A pneumatic gripper has two opposed jaws of this design, 800 a year, which share a channel 41.3 mm wide, 35 mm high and 152.4 mm long; where they overlap, each keeps to its half. With the channel's middle as datum, the finger face travels from 81.5 mm (closed) to 97.7 mm (open), pushed both ways by a wedge rib 64 mm long, reaching 10.9 mm from the centre plane and leaning 42° outward, that crosses the datum 11 mm up and rises 18 mm to close. The finger needs four M8 threads on 19 x 18 mm and two 6 mm dowel holes 18 mm apart, and loads the jaw with 750 N, 100 mm below its mid-height. A switch target with a root 9.5 mm wide and 4.5 mm thick is held by an M3 screw in the underside, 129.6 mm behind the finger face and 15.8 mm off the centre plane.

Guided length resists the finger's 75 N m, so the jaw is 138 mm long: a full-width end block of 22.5 mm, then an arm in its own half. Open, 116 mm stays in the channel, and so does the last 1 mm of the block, which keeps the opening filled.

A slot 11 mm deep at 42° takes the rib. Behind its deepest grooves 9 mm of web remains, and even that alone bends with 75,000 / (9 x 34.9² / 6) = 41 MPa.

O1 is milled soft, hardened to 56 HRC and ground on the sliding faces. Run-outs 0.6 mm deep beside the ramps and behind the block free the wheel. The finished jaw has 0.08 mm of play across and 0.06 mm in height.

The slot's lower 3 mm runs out through the arm's end, so the room behind it can breathe. A cross slot seats the target. Each side of the block also has two 5 mm holes.

The part in build123d (millimetres):

```python
"""Jaw: x = 0 is the finger face, not the channel's middle; y = 0 is the centre plane and z = 0 the jaw's underside."""

from math import cos, radians, tan
from build123d import *

STROKE = 18  # of the piston
TO_OPEN = 11.2
RAMP_ANGLE = 42  # from the piston's axis
RAMP_RUN = tan(radians(RAMP_ANGLE))  # jaw travel for each mm of the piston
EDGE = 0.4  # edge break
LEAD_IN = 0.5
DRILL_POINT = 140
ROOT_R = 0.5  # inside corners of hardened pieces
M3 = (3, 0.5, 2.5)
M8 = (8, 1.25, 6.8)
CHANNEL_W, CHANNEL_H = 41.3, 35
SENSOR_MID = 40  # middle of the target's travel
SLOT_DEPTH = 11
RIB_L = 64
RIB_CROSS = 11
JAW_REACH = 87.6
JAW_PLAY_Y, JAW_PLAY_Z, RAMP_PLAY = 0.08, 0.06, 0.06
JAW_W, JAW_H = CHANNEL_W - JAW_PLAY_Y, CHANNEL_H - JAW_PLAY_Z
JAW_L, BLOCK_L, SLOT_LAND = 138, 22.5, 1  # the lands blunt the thin ends of the ramps
TAIL_VENT = 3  # under the arm's end; the room behind it breathes through the slot
JAW_CORNER, JAW_BEVEL = 0.5, 1
JAW_STOCK = 0.3  # ground off each face after the quench; under the ramps it stays as a ledge
RUN_OUT_DEPTH, SLOT_RUN_OUT, ARM_RUN_OUT = 0.6, 8, 12  # grooves for the grinding wheel, beside the ramps and the end block
ARM_Y = JAW_PLAY_Y / 4
SLOT_L = RIB_L + RAMP_PLAY
SLOT_X = -JAW_REACH - (TO_OPEN + RIB_CROSS - JAW_PLAY_Z / 2) * RAMP_RUN  # middle of the slot at the underside
FINGER_Y, FINGER_Z = 19, 18  # pitches of the finger threads
FINGER_THREAD, FINGER_DRILL = 14, 18
FINGER_PIN_D, FINGER_PIN_DEPTH, FINGER_PIN_DRILL = 6, 10, 12
FINGER_AT = [(sy * FINGER_Y / 2, JAW_H / 2 + sz * FINGER_Z / 2) for sy, sz in ((1, 1), (1, -1), (-1, -1), (-1, 1))]
FINGER_PIN_AT = [(0, JAW_H / 2 + s * FINGER_Z / 2) for s in (1, -1)]
SIDE_HOLE_D, SIDE_HOLE_X, SIDE_HOLE_ZS = 5, -8, (5, 24)
SIDE_HOLE_DEPTH = 4.5
TARGET_W = 9.5
TARGET_LIFT = 0.2
TARGET_ROOT_T = 4.5
TARGET_THREAD = 7
TARGET_DRILL = 9
TARGET_AT = SENSOR_MID + (TO_OPEN - STROKE / 2) * RAMP_RUN
TARGET_X, TARGET_Y = -JAW_REACH - TARGET_AT, (SLOT_DEPTH + JAW_W / 2) / 2  # on the jaw
TARGET_SEAT_W, TARGET_SEAT_H = TARGET_W + 0.1, TARGET_ROOT_T + TARGET_LIFT


def point_length(d, point=DRILL_POINT):
    """Length of a drill's point."""
    return d / 2 / tan(radians(point / 2))


def turned(outline):
    """A solid of revolution about Z from (radius, z) corners."""
    with BuildPart(mode=Mode.PRIVATE) as solid:
        with BuildSketch(Plane.XZ):
            Polygon(*outline, align=None)
        revolve(axis=Axis.Z)
    return solid.part


def blind_hole(d, depth, core_d, core_depth, sink_d, point=DRILL_POINT):
    """A countersunk, tapped or reamed hole with its drilled end, from z = 0 downward."""
    return turned([(0, 0), (sink_d / 2, 0), (d / 2, (d - sink_d) / 2), (d / 2, -depth), (core_d / 2, -depth),
                   (core_d / 2, -core_depth), (0, -core_depth - point_length(core_d, point))])


def tapped_hole(thread, depth, core_depth, sink_d=None, point=DRILL_POINT):
    return blind_hole(thread[0], depth, thread[2], core_depth, sink_d or thread[0] + LEAD_IN, point)


def reamed_hole(d, depth, core_depth):
    return blind_hole(d, depth, pilot_drill(d), core_depth, d + 2 * LEAD_IN)


def pilot_drill(d):
    """The drill that goes before a reamer."""
    return round(d - 0.2, 1)


def slot_ramps(stock=0):
    """The closing and the opening ramp of a jaw's slot with their lands, as (x, z) corners that run anticlockwise round the slot; stock lies on the ramps only."""
    closing, opening, out = SLOT_X - SLOT_L / 2, SLOT_X + SLOT_L / 2, 2
    high, shift = JAW_H - SLOT_LAND, stock / cos(radians(RAMP_ANGLE))
    return ([(closing + high * RAMP_RUN, JAW_H + out), (closing + high * RAMP_RUN, high - shift / RAMP_RUN),
             (closing + TAIL_VENT * RAMP_RUN + shift, TAIL_VENT), (-JAW_L - out, TAIL_VENT)],
            [(opening + SLOT_LAND * RAMP_RUN, -out), (opening + SLOT_LAND * RAMP_RUN, SLOT_LAND + shift / RAMP_RUN),
             (opening + (JAW_H + out) * RAMP_RUN - shift, JAW_H + out)])


def slot_outline(stock=0):
    closing, opening = slot_ramps(stock)
    return [*closing, (closing[-1][0], opening[0][1]), *opening]


finger_screw = tapped_hole(M8, FINGER_THREAD, FINGER_DRILL)
finger_pin = reamed_hole(FINGER_PIN_D, FINGER_PIN_DEPTH, FINGER_PIN_DRILL)
target_screw = tapped_hole(M3, TARGET_THREAD, TARGET_DRILL)
side_hole = turned([(0, 0), (SIDE_HOLE_D / 2 + EDGE, 0), (SIDE_HOLE_D / 2, -EDGE), (SIDE_HOLE_D / 2, -SIDE_HOLE_DEPTH),
                    (0, -SIDE_HOLE_DEPTH - point_length(SIDE_HOLE_D))])
pad_w = SLOT_L * cos(radians(RAMP_ANGLE)) - 2 * (JAW_STOCK + SLOT_RUN_OUT)
with BuildPart(mode=Mode.PRIVATE) as run_outs:
    with BuildSketch(Plane.XZ):
        Polygon(*slot_outline(JAW_STOCK), align=None)
        with Locations((SLOT_X, 0)):
            Rectangle(pad_w, JAW_L, rotation=-RAMP_ANGLE, mode=Mode.SUBTRACT)
    extrude(amount=-SLOT_DEPTH - RUN_OUT_DEPTH)
    fillet(run_outs.edges().group_by(Axis.Y)[-1], ROOT_R)
with BuildPart() as jaw:
    # End block and arm
    with BuildSketch():
        Polygon((0, -JAW_W / 2), (0, JAW_W / 2), (-JAW_L, JAW_W / 2), (-JAW_L, ARM_Y), (-BLOCK_L, ARM_Y), (-BLOCK_L, -JAW_W / 2), align=None)
        with Locations((-BLOCK_L - ARM_RUN_OUT / 2, ARM_Y)):
            RectangleRounded(ARM_RUN_OUT, 2 * RUN_OUT_DEPTH, ROOT_R, mode=Mode.SUBTRACT)
    extrude(amount=JAW_H)
    ends = jaw.edges().filter_by(Axis.Y).group_by(Axis.X)
    chamfer(ends[0] + ends[-1], JAW_CORNER)
    sides = jaw.faces().filter_by(Axis.Y).sort_by(Axis.Y)
    chamfer(sides[0].edges() + sides[-1].edges(), EDGE)
    # The two upper long edges are bevelled
    with BuildSketch(Plane.YZ):
        with Locations(*[(s * JAW_W / 2, JAW_H) for s in (1, -1)]):
            RegularPolygon(JAW_BEVEL, 4)
    extrude(amount=-JAW_L, mode=Mode.SUBTRACT)
    # Slanted slot for one rib of the wedge; its floor is a pad between two run-outs
    with BuildSketch(Plane.XZ):
        Polygon(*slot_outline(), align=None)
    extrude(amount=-SLOT_DEPTH, mode=Mode.SUBTRACT)
    add(run_outs.part, mode=Mode.SUBTRACT)
    # Finger face
    with Locations(Plane.YZ):
        with Locations(*FINGER_AT):
            add(finger_screw, mode=Mode.SUBTRACT)
        with Locations(*FINGER_PIN_AT):
            add(finger_pin, mode=Mode.SUBTRACT)
    # Two holes in each side
    with Locations(*[Plane(origin=(SIDE_HOLE_X, s * JAW_W / 2, z), z_dir=(0, s, 0)) for s in (1, -1) for z in SIDE_HOLE_ZS]):
        add(side_hole, mode=Mode.SUBTRACT)
    # Cross slot for the target, in both jaws so that they are one piece
    with BuildSketch(Plane.XZ):
        with Locations((TARGET_X, 0)):
            RectangleRounded(TARGET_SEAT_W, 2 * TARGET_SEAT_H, ROOT_R)
    extrude(amount=-JAW_W, mode=Mode.SUBTRACT)
    with Locations(Plane(origin=(TARGET_X, TARGET_Y, TARGET_SEAT_H), z_dir=(0, 0, -1))):
        add(target_screw, mode=Mode.SUBTRACT)

result = jaw.part
```
